This piece carries a robot's wrist between two cheeks. The datum is the wrist centre. The tilting housing is 90 mm wide and, at its front edge 82 mm out, 96.5 mm high, and swings ±130°; it carries a Ø90 flange whose front edge is 90 mm out. One cheek takes a reducer, with a Ø68 pilot seated 55 mm from the middle and eight M3 screws on Ø75. The other takes a bearing bush, with a Ø62 pilot seated at 57 mm and four M3 screws on Ø70. Two motors lie crosswise behind: a 60 mm square one, 98 mm long, 156 mm back, and a 38 mm one, 100 mm long, 105 mm back. Each drives a belt outside its cheek and must slide to tension it. The forearm ends 256 mm back, with a Ø62 H7 bore, four M8 screws on Ø86 and a Ø5 dowel 42 mm off the axis. Four motor leads and an earth lead come through it; an M25 × 1.5 gland on the axis grips them, and the earth lead ends at an M5 screw. The tool load is 12 kg, 234 mm out. Weight matters; water jets; 300 a year.

The shape is a box with many rooms and has to be light, so it is sand cast in A356. The mould parts on the plane through the roll and tilt axes. One core forms the motor room, both belt rooms and the two bores. The seats are then machined from each cheek and the spigot from the rear.

The cheeks begin 47 mm from the middle, 2 mm clear of the housing, and end in flat lands at 68 mm, where covers seal the belts.

The crotch is a blunt wedge that points at the wrist and is cut back above and below. At 130° of bend the edge of the Ø90 flange passes it with about 3 mm to spare, and the housing's own front edge with about 2.5 mm. The wedge's flanks come close to the smaller motor, so that motor's window has 3 mm of room behind it but only 1.5 mm in front. Even so just 2.7 mm of wall is left there, and it must be checked on the first castings.

The part in CadQuery (millimetres):

```python
"""Wrist fork. x runs forward along the roll axis, and the wrist centre lies at x = 766; y runs along the tilt axis, and z is up."""

import math
import cadquery as cq

FOREARM_LENGTH = 766  # from the origin, along the roll axis, to the wrist centre
STOCK = 3  # machining stock on castings
DRAFT = 1.2  # degrees, from the parting of a mould
DRAW = math.tan(math.radians(DRAFT))
LEAD_IN = 0.6  # chamfer of seats and spigots
PLAY = 0.05  # comes off a spigot
PITCH = {3: 0.5, 4: 0.7, 5: 0.8, 6: 1, 8: 1.25, 10: 1.5, 12: 1.75, 14: 1, 25: 1.5}  # coarse, but for M14 and M25
MARK_WIDTH = 4
MARK_DEPTH = 2


def circle_of(pcd, count, start=0.0, at=(0, 0)):
    turns = [math.radians(start + 360 * k / count) for k in range(count)]
    return [(at[0] + pcd / 2 * math.cos(t), at[1] + pcd / 2 * math.sin(t)) for t in turns]


def mirrored(spots):
    """The spots and their images across the u axis."""
    return [*spots, *((u, -v) for u, v in spots if v)]


def corners_of(half_u, half_v, at=(0, 0)):
    return [(at[0] + a * half_u, at[1] + b * half_v) for a, b in ((1, 1), (-1, 1), (-1, -1), (1, -1))]


MOTOR_5 = (60, 7, 5)  # frame, flange, screw
MOTOR_6 = (38, 6, 3)
REDUCER_5_FLANGE_D, REDUCER_5_PILOT_D = 82, 68
REDUCER_5_HOLES = circle_of(75, 8, 22.5)
SMALL_GLAND, SMALL_GLAND_SEAT = 25, 36  # thread and seat of the gland that grips the leads
BELT_PITCH = 3
WRIST_TEETH = 40
SMALL_TEETH = 20
SHORT_BELT, LONG_BELT = 100, 144  # teeth


def pulley_radius(teeth):
    return teeth * BELT_PITCH / (2 * math.pi)


def belt_centres(belt, driver, driven):
    """Between the two pulleys of a belt; all three are given by their teeth."""
    straight = (belt - (driver + driven) / 2) * BELT_PITCH / 2
    return (straight + math.sqrt(straight**2 - 2 * (pulley_radius(driven) - pulley_radius(driver)) ** 2)) / 2


BELT_5 = (LONG_BELT, WRIST_TEETH, WRIST_TEETH)
BELT_6 = (SHORT_BELT, SMALL_TEETH, WRIST_TEETH)
NECK_TO = 510
NECK_END_R, NECK_BORE, NECK_PILOT = 52, 54, 62
END_SCREWS = circle_of(86, 4, 45)
END_DOWEL = (42, 0)
FORK_ROWS = [(NECK_TO - 2 * STOCK - 1, 52, 52, 50), (524, 54, 52.5, 49), (542, 61, 52.5, 44), (560, 68, 52.5, 32), (580, 70, 53, 14), (600, 70, 53, 4)]  # x, half width, half height, radius
FORK_END, FORK_HALF, FORK_HEIGHT, FORK_CORNER, CHEEK_IN = 812, 68, 53, 34, 47.5
CROTCH = [(667, 56, 0), (672, 33, 6), (697, 4, 4)]  # lets the wrist bend 130 degrees each way
FORK_FLOOR, FORK_THROAT, FORK_ROOM_HALF, BELT_ROOM = 55, 540, 47, 43
FORK_ROOM = [(562, 46, 6), (664, 46, 6), (668, 31, 8), (688, 7, 6)]
FORK_WEB, FORK_EARTH, FORK_EARTH_Y = 10, (604, -20), 60
PLUG_WINDOWS = {"-Y": [(648, -32, 6), (667, -32, 6), (679, 0, 12), (667, 32, 6), (648, 32, 6)], "+Y": [(583, 8, 6), (583, -27, 10), (621, -27, 6), (621, 8, 6)]}  # to the other cheek's motor
FORK_PANEL = (596, 690, 36, 2)  # sunk panels above and below: x from, x to, half width, depth
COVER_SCREWS = mirrored([(588, 37), (643, 47.5), (712, 47.5), (793, 41)])
MOTOR_5_X, MOTOR_6_X = FOREARM_LENGTH - belt_centres(*BELT_5), FOREARM_LENGTH - belt_centres(*BELT_6)
WINDOW_ROOM = {MOTOR_5: (3, 3), MOTOR_6: (3, 1.5)}  # behind and before a motor in its window; the crotch's wall passes close before the smaller one
PLATE_5_SCREWS = corners_of(10, 36.5, (MOTOR_5_X + 12, 0))
PLATE_6_SCREWS = corners_of(10, 28, (MOTOR_6_X - 10, 0))
WRIST_AT = (FOREARM_LENGTH, 0)
TILT_BUSH_D = 62
TILT_BUSH_SEAT = 57
TILT_BUSH_FLANGE_D = 78
TILT_BUSH_SCREWS = circle_of(70, 4, 45, WRIST_AT)
COVER_FROM = 545

# The planes that look out along the signed axes
SIDES = {
    "-X": cq.Plane((0, 0, 0), (0, 1, 0), (-1, 0, 0)),
    "-Y": cq.Plane((0, 0, 0), (1, 0, 0), (0, -1, 0)),
    "+Y": cq.Plane((0, 0, 0), (1, 0, 0), (0, 1, 0)),
    "-Z": cq.Plane((0, 0, 0), (1, 0, 0), (0, 0, -1)),
    "+Z": cq.Plane((0, 0, 0), (1, 0, 0), (0, 0, 1)),
}
EARTH_SPOT = (FORK_EARTH[0], -FORK_EARTH[1])  # seen from the far side


def outline(corners, plane="XY", offset=0, lofted=False):
    """A closed wire through corners (u, v, radius); sections of a loft are rounded by cubics."""
    stops = []
    for k, (u, v, r) in enumerate(corners):
        here = cq.Vector(u, v)
        a, b = ((cq.Vector(*corners[n % len(corners)][:2]) - here).normalized() for n in (k - 1, k + 1))
        half = a.getAngle(b) / 2
        stops.append((here + a * (r / math.tan(half)), here + (a + b).normalized() * (r / math.sin(half) - r), here + b * (r / math.tan(half))))
    path = cq.Workplane(plane).workplane(offset=offset).moveTo(stops[0][0].x, stops[0][0].y)
    for (u, v, r), (start, middle, end), following in zip(corners, stops, stops[1:] + stops[:1]):
        if r and lofted:
            corner = cq.Vector(u, v)
            path = path.bezier([start, start + (corner - start) * 0.55, end + (corner - end) * 0.55, end])
        elif r:
            path = path.threePointArc(middle, end)
        path = path.lineTo(following[0].x, following[0].y)
    return path.close()


def oblong(width, height, radius, at=(0, 0)):
    """Corners of a rectangle with its corner radius."""
    return [(u, v, radius) for u, v in corners_of(width / 2, height / 2, at)]


def symmetric(corners):
    """A closed outline from its half above the u axis."""
    return [*corners, *((u, -v, r) for u, v, r in reversed(corners))]


def prism(corners, plane, start, end, taper=0):
    """An outline drawn out along the plane's normal."""
    return outline(corners, plane, start).extrude(end - start, taper=taper)


def ridged(low, high, half):
    """Corners of a section that is drafted both ways from v = 0, where it reaches from u = low to high."""
    fall = half * DRAW
    return [(low, 0, 0), (low + fall, -half, 0), (high - fall, -half, 0), (high, 0, 0), (high - fall, half, 0), (low + fall, half, 0)]


def rod(d, start, end, plane, spots=((0, 0),)):
    """Cylinders between two heights over the plane."""
    return cq.Workplane(plane).workplane(offset=start).pushPoints(list(spots)).circle(d / 2).extrude(end - start)


def tapped(d, top, depth, plane, spots=((0, 0),)):
    """Threaded holes; the core hole runs on under the thread."""
    pitch = PITCH[d]
    return rod(d, top, top - depth, plane, spots).union(rod(d - pitch, top, top - depth - 2 * pitch, plane, spots))


def wrist_seat(d, top, floor, way):
    """A bore on the tilt axis with a lead-in at its mouth."""
    r = d / 2
    profile = [(0, floor), (r, floor), (r, top - LEAD_IN), (r + LEAD_IN, top), (0, top)]
    return (
        cq.Workplane("XY", origin=(FOREARM_LENGTH, 0, 0))
        .polyline([(u, way * v) for u, v in profile])
        .close()
        .revolve(360, (0, 0, 0), (0, 1, 0))
    )


def motor_window(motor, motor_x, stock=0):
    """The opening of a cheek in which a motor slides to tension its belt."""
    frame = motor[0]
    behind, before = WINDOW_ROOM[motor]
    return oblong(behind + frame + before - 2 * stock, frame + 3 - 2 * stock, 5 + stock, at=(motor_x + (before - behind) / 2, 0))


def fork_casting():
    """Drafted both ways from its middle plane, where the mould parts."""
    x0 = FORK_THROAT
    rows = [outline(oblong(2 * w, 2 * h, r), "YZ", x, lofted=True).val() for x, w, h, r in FORK_ROWS]
    fork = cq.Workplane(obj=cq.Solid.makeLoft(rows))

    start, half, tall = FORK_ROWS[-1][0] - 12, FORK_HALF + STOCK + 0.5, FORK_HEIGHT + 5
    cheeks = [(u, v, FORK_CORNER * (u > FOREARM_LENGTH and v != 0)) for u, v, _ in ridged(start, FORK_END + 0.5, FORK_HEIGHT - 0.01)]
    fork = fork.union(
        prism(cheeks, "XZ", -half - 1, half + 1)
        .intersect(prism(ridged(-half, half, tall), "YZ", NECK_TO, FORK_END + 10))
    )
    fork = fork.intersect(prism(ridged(NECK_TO - 2 * STOCK, FORK_END + 10, tall), "XZ", -half - 1, half + 1))

    crotch = prism(symmetric([(FORK_END + 10, CROTCH[0][1], 0), *CROTCH]), "XZ", -FORK_FLOOR, FORK_FLOOR)
    for way in (1, -1):
        low, high = sorted((way * (CHEEK_IN - 0.5), way * half))
        crotch = crotch.cut(prism(ridged(low, high, tall), "YZ", NECK_TO, FORK_END + 20))
    fork = fork.cut(crotch)

    p0, p1, p_half, depth = FORK_PANEL
    for way in ("+Z", "-Z"):
        fork = fork.cut(prism(symmetric([(p0, p_half - 12, 14), (p1, p_half, 10)]), SIDES[way], FORK_HEIGHT + 1, FORK_HEIGHT - depth, taper=30))

    room = prism(symmetric(FORK_ROOM), "XZ", -FORK_ROOM_HALF, FORK_ROOM_HALF).faces("|Y").edges().fillet(4)
    fork = fork.cut(room)
    neck_room = outline([
        (NECK_TO + FORK_WEB, 0, 0),
        (NECK_TO + FORK_WEB, NECK_BORE / 2, 3),
        (x0 - 8, NECK_BORE / 2, 10),
        (x0 + 14, 42, 10),
        (x0 + 40, 42, 0),
        (x0 + 40, 0, 0),
    ]).revolve(360, (0, 0, 0), (1, 0, 0))
    fork = fork.cut(neck_room)

    belt_room = symmetric([(MOTOR_5_X - 31, 29, 8), (MOTOR_5_X + 14, BELT_ROOM - 4, 30), (FOREARM_LENGTH - 20, BELT_ROOM - 4, 12)])
    for way, motor, motor_x in (("-Y", MOTOR_5, MOTOR_5_X), ("+Y", MOTOR_6, MOTOR_6_X)):
        fork = fork.cut(prism(belt_room, SIDES[way], FORK_FLOOR + STOCK, half + 1))
        fork = fork.cut(prism(motor_window(motor, motor_x, STOCK), SIDES[way], 30, half + 1))
        fork = fork.cut(prism(PLUG_WINDOWS[way], SIDES[way], FORK_ROOM_HALF - 6, FORK_HALF - 1))

    fork = fork.union(rod(14, FORK_FLOOR, FORK_EARTH_Y + 1, SIDES["+Y"], [EARTH_SPOT]))
    return fork.union(rod(TILT_BUSH_FLANGE_D, FORK_FLOOR, TILT_BUSH_SEAT + STOCK, SIDES["+Y"], [WRIST_AT]))


fork = fork_casting()

# Cover lands, and the seats and windows of the motors
cover_land = oblong(FORK_END - COVER_FROM + 4, 2 * FORK_HEIGHT + 4, 0, at=((COVER_FROM + FORK_END) / 2, 0))
for way, motor, motor_x, seat, screws in (
    ("-Y", MOTOR_5, MOTOR_5_X, oblong(46, 2 * BELT_ROOM, 6, at=(MOTOR_5_X + 12, 0)), PLATE_5_SCREWS),
    ("+Y", MOTOR_6, MOTOR_6_X, oblong(58, 72, 6, at=(MOTOR_6_X - 3, 0)), PLATE_6_SCREWS),
):
    plane = SIDES[way]
    _, flange, screw = motor
    fork = (
        fork.cut(prism(cover_land, plane, FORK_HALF, FORK_HALF + STOCK + 1))
        .cut(prism(seat, plane, FORK_FLOOR, FORK_HALF))
        .cut(prism(motor_window(motor, motor_x), plane, FORK_FLOOR - flange - screw - 0.5, FORK_HALF))
        .cut(tapped(4, FORK_HALF, 8, plane, COVER_SCREWS))
        .cut(tapped(4, FORK_FLOOR, 9, plane, screws))
    )

# Near side: flange room, reducer pilot and reducer screws
near = SIDES["-Y"]
fork = (
    fork.cut(rod(REDUCER_5_FLANGE_D + 1, FORK_HALF, FORK_FLOOR, near, [WRIST_AT]))
    .cut(wrist_seat(REDUCER_5_PILOT_D, FORK_FLOOR, CHEEK_IN - 3, -1))
    .cut(tapped(3, FORK_FLOOR, 10, near, [(u + FOREARM_LENGTH, v) for u, v in REDUCER_5_HOLES]))
)

# Far side: flange room, bearing bush and bush screws, then the seat of the earth tag and its screw
far = SIDES["+Y"]
fork = (
    fork.cut(rod(TILT_BUSH_FLANGE_D + 1, FORK_HALF, TILT_BUSH_SEAT, far, [WRIST_AT]))
    .cut(wrist_seat(TILT_BUSH_D, TILT_BUSH_SEAT, CHEEK_IN - 3, 1))
    .cut(tapped(3, TILT_BUSH_SEAT, 7, far, TILT_BUSH_SCREWS))
    .cut(rod(16, FORK_EARTH_Y + 1, FORK_EARTH_Y, far, [EARTH_SPOT]))
    .cut(tapped(5, FORK_EARTH_Y, 11, far, [EARTH_SPOT]))
)

# Rear: end of the spigot, neck spigot, neck screws and dowel, then the gland and its seat
rear = SIDES["-X"]
spigot_r, spigot_end = (NECK_PILOT - PLAY) / 2, NECK_TO - STOCK
around_spigot = (
    cq.Workplane("XY")
    .polyline([
        (NECK_TO, spigot_r),
        (NECK_TO, NECK_END_R + 15),
        (spigot_end, NECK_END_R + 15),
        (spigot_end, spigot_r - LEAD_IN),
        (spigot_end + LEAD_IN, spigot_r),
    ])
    .close()
    .revolve(360, (0, 0, 0), (1, 0, 0))
)
fork = (
    fork.cut(prism(oblong(2 * NECK_END_R + 4, 2 * NECK_END_R + 4, 0), rear, -spigot_end, -spigot_end + STOCK + 1))
    .cut(around_spigot)
    .cut(rod(SMALL_GLAND_SEAT, -spigot_end, -NECK_TO, rear))
    .cut(tapped(8, -NECK_TO, 19, rear, END_SCREWS))
    .cut(rod(5, -NECK_TO, -NECK_TO - 7, rear, [END_DOWEL]))
    .cut(tapped(SMALL_GLAND, -NECK_TO, FORK_WEB, rear))
)

# Top: axis 5 zero mark
mark_from, mark_to = CHEEK_IN - 3, CHEEK_IN + 10
zero_mark = (
    cq.Workplane("XY", origin=(FOREARM_LENGTH, (mark_from + mark_to) / 2, FORK_HEIGHT - MARK_DEPTH))
    .slot2D(mark_to - mark_from + MARK_WIDTH, MARK_WIDTH, 90)
    .extrude(MARK_DEPTH)
)
fork = fork.cut(zero_mark)

result = fork
```
